When mains drops out, a 1400 W server supply lives for some milliseconds on two equal capacitors in parallel. Specify one of them.

- The pair must feed 1500 W for 12 ms while the bus falls from 396 to 300 V, even with capacitance 20% low. The bus may touch 437 V in a fault.
- It mounts on a circuit board 1.6 mm thick; leads may reach 1.5 mm below it.
- Room, from the middle of its terminal row on the board's top: 31 mm up, 15.5 mm to each side, and 55 mm back to a choke. Any pressure vent needs 3 mm free.
- Forced air at up to 70 °C; the module is carried and shipped, so the part must not hang on its leads.
- 60,000 a year.

The pair must give 1500 W x 12 ms = 18 J. From ½C(396² − 300²) that takes 539 µF, or 337 µF each after 20% tolerance is added back. I choose a bought aluminium electrolytic of 390 µF, rated 450 V to cover the 437 V fault and 105 °C for the warm air.

That value comes in a can of 25 x 50 mm. It cannot stand under 31 mm, so it lies down, its axis 13 mm above the board and its top at 25.5.

The terminals, 10 mm apart, leave the can's end and turn down into the board. They are 1.2 mm thick and cropped 1.2 mm below it. The can starts 1.5 mm behind them and ends at 51.5 mm, so the vent at its far end has 3.5 mm before the choke.

A bed of glue, 10 mm wide and 40 long, fills the 0.5 mm gap under the can and rises round its belly. It carries the weight in place of the leads.

The model, in CadQuery:

```python
"""Bulk capacitor. It lies in a bed of glue, its terminals bent down."""

import cadquery as cq

T = 1
BOARD_T = 1.6
BULK_D, BULK_L, BULK_BEND = 25, 50, 1.5
LEAD_L = BOARD_T + 1.2
BULK_LEADS = [(5, 0, 1.2), (-5, 0, 1.2)]

axis = BULK_D / 2 + 0.5
can = (
    cq.Workplane("XZ", origin=(0, -BULK_BEND, axis))
    .circle(BULK_D / 2)
    .extrude(BULK_L)
    .edges("%CIRCLE")
    .fillet(T)
)
can = can.union(
    cq.Workplane("XY", origin=(0, -BULK_BEND - BULK_L / 2, 0))
    .box(10, BULK_L - 10, 2, centered=(True, True, False))
)
for x, y, d in BULK_LEADS:
    can = can.union(
        cq.Workplane("XY", origin=(x, 0.6 * d - BULK_BEND, axis))
        .box(1.2 * d, 2 * BULK_BEND, d)
    )
    can = can.union(
        cq.Workplane("XY", origin=(x, y, -LEAD_L))
        .circle(d / 2)
        .extrude(LEAD_L + axis)
    )

result = can
```
